Light enters a space telescope's housing through this top wall, which also carries the hood above it.

- The wall lies level between side walls 560 mm apart and is 420 mm long. Datum: middle of its front outer edge, y rearward.
- In front it meets a 20 mm wall that falls away by 11 degrees; at the rear it lies on top of an upright wall.
- Side walls bring M6 screws at y = 30, 90, 150, 210, 270, 330 and 395, 10 mm below the top face.
- The hood's collar is centred at y = 200. Its foot is 544 x 348 mm with 130 mm corners, and its spigot, 3 mm deep, is 451.8 x 287.8 mm. It has 24 M5 screws, which reach 11 mm into the wall, evenly spaced round an oblong of 488 x 324 mm with 122 mm corners, starting half a pitch from its long axis.
- Hood: 25 kg, centre of mass 400 mm up, at 15 g.
- Joints must be light-tight, down to 80 K beside aluminium walls.
- Quantity: one.

The hood's pull is the main load: 25 x 147 x 0.4 = 1.5 kN m. Over the 324 mm between the long rows of screws that is 4.5 kN. Even if only the four screws on each straight run took it, each would see about 1.1 kN, which an M5 thread over 11 mm deep in aluminium carries easily.

So the wall is 20 mm aluminium plate, milled, and left at full thickness round the opening and under the collar's screws. The opening is 452 x 288 mm with 104 mm corners, which centres the spigot with 0.1 mm of play a side.

Only the margins beyond are pocketed, to a 3 mm skin with ribs every 64 mm; the pockets reach up to 8 mm under the collar's edge. The front edge is mitred at 5.5 degrees, half the turn; the rear edge is square, since it lies on the wall below. The surface is painted black.

CAD program (FreeCAD, mm):

```python
"""Aperture deck."""

import math
import FreeCAD as App
import Part
from FreeCAD import Vector

PROFILE = [(-400, 0), (-400, 362), (-195, 486), (0, 524), (420, 524), (420, 170), (0, 0)]
HOUSING_W = 600
WALL_T = 20
SKIN, RIB, POCKET_R, BORDER = 3, 4, 10, 26
WALL_W = HOUSING_W - 2 * WALL_T
RIBS_X = [64 * k for k in range(-3, 4)]
WALL_SCREWS_AT = (30, 90, 150, 210, 270, 330, 395)
LINE_OF_SIGHT_Y = 200
DECK_OPENING = (226, 144, 104)
COLLAR_ROOT = (272, 174, 130)
COLLAR_WALL = 5
COLLAR_SCREW_COUNT = 24
COLLAR_SCREW_OUT = 18
PITCH = {5: 0.8, 6: 1}
SIDES = (-1, 1)


def sin(degrees):
    return math.sin(math.radians(degrees))


def cos(degrees):
    return math.cos(math.radians(degrees))


def tan(degrees):
    return math.tan(math.radians(degrees))


def heading(a, b):
    return math.degrees(math.atan2(b[1] - a[1], b[0] - a[0]))


def step(point, angle, length):
    return (point[0] + length * cos(angle), point[1] + length * sin(angle))


def grown(outline, by):
    return tuple(size + by for size in outline)


def corners(x, y):
    return [(i * x, j * y) for i in SIDES for j in SIDES]


def round_about(outline, count, start=0.5):
    """Points evenly spaced round an oblong; the first lies `start` pitches from its long axis."""
    w, d, r = outline
    quarter, points = d - r + math.pi * r / 2 + w - r, []
    for k in range(count // 4):
        run = (k + start) * 4 * quarter / count - (d - r)
        angle = min(max(math.degrees(run / r), 0), 90)
        x, y = step((w - r - max(run - math.pi * r / 2, 0), d - r + min(run, 0)), angle, r)
        points += corners(x, y)
    return points


EDGES = list(zip(PROFILE, PROFILE[1:] + PROFILE[:1]))
ROOF, DECK = 2, 3
WALL_L = math.dist(*EDGES[DECK])
centre = Vector(0, LINE_OF_SIGHT_Y - PROFILE[DECK][0], 0)


def tap(points, inward, d, length, grip):
    """Tapped holes that end two pitches past the screws' tips."""
    depth = length - grip + 2 * PITCH[d]
    return [Part.makeCylinder(d / 2, depth, p, inward) for p in points]


def upright(solid):
    return [e for e in solid.Edges if e.BoundBox.ZLength > 1]


def oblong(outline):
    """A round-cornered block through the wall, about the line of sight."""
    w, d, r = outline
    block = Part.makeBox(2 * w, 2 * d, WALL_T, centre + Vector(-w, -d, -WALL_T))
    return block.makeFillet(r, upright(block))


def waffle(y0, y1, pad):
    """The round-cornered pockets that ribs and a solid pad leave of a field."""
    half = WALL_W / 2 - BORDER
    lefts = [-half] + [x + RIB / 2 for x in RIBS_X]
    rights = [x - RIB / 2 for x in RIBS_X] + [half]
    pockets = []
    for x0, x1 in zip(lefts, rights):
        column = Part.makeBox(x1 - x0, y1 - y0, WALL_T - SKIN, Vector(x0, y0, SKIN - WALL_T))
        for pocket in column.cut(pad).Solids:
            sharp = [e for e in upright(pocket)
                     if min(abs(e.CenterOfMass.x - x0), abs(e.CenterOfMass.x - x1)) < 1e-3]
            pockets.append(pocket.makeFillet(POCKET_R, sharp))
    return pockets


def cross_wall(width, thick, y0, y1, start, end):
    """A wall whose inner face is cut back by the angles start and end."""
    section = [(y0, 0), (y1, 0), (y1 - thick * tan(end), -thick), (y0 + thick * tan(start), -thick)]
    points = [Vector(-width / 2, y, z) for y, z in section]
    return Part.Face(Part.makePolygon(points + points[:1])).extrude(Vector(width, 0, 0))


# mitred to the roof, but butted at the square corner
mitre = (heading(*EDGES[ROOF]) - heading(*EDGES[DECK])) / 2
wall = cross_wall(WALL_W, WALL_T, 0, WALL_L, mitre, 0)
wall = wall.cut(waffle(10, WALL_L - 8, oblong(grown(COLLAR_ROOT, -8))))
wall = wall.cut(oblong(DECK_OPENING))

holes = []
for s in SIDES:
    ends = [Vector(s * WALL_W / 2, y, -WALL_T / 2) for y in WALL_SCREWS_AT]
    holes += tap(ends, Vector(-s, 0, 0), 6, 20, 8)
collar_screws = [centre + Vector(x, y, 0)
                 for x, y in round_about(grown(DECK_OPENING, COLLAR_SCREW_OUT), COLLAR_SCREW_COUNT)]
holes += tap(collar_screws, Vector(0, 0, -1), 5, 16, COLLAR_WALL)
wall = wall.cut(holes)

result = wall
Part.show(result)
```
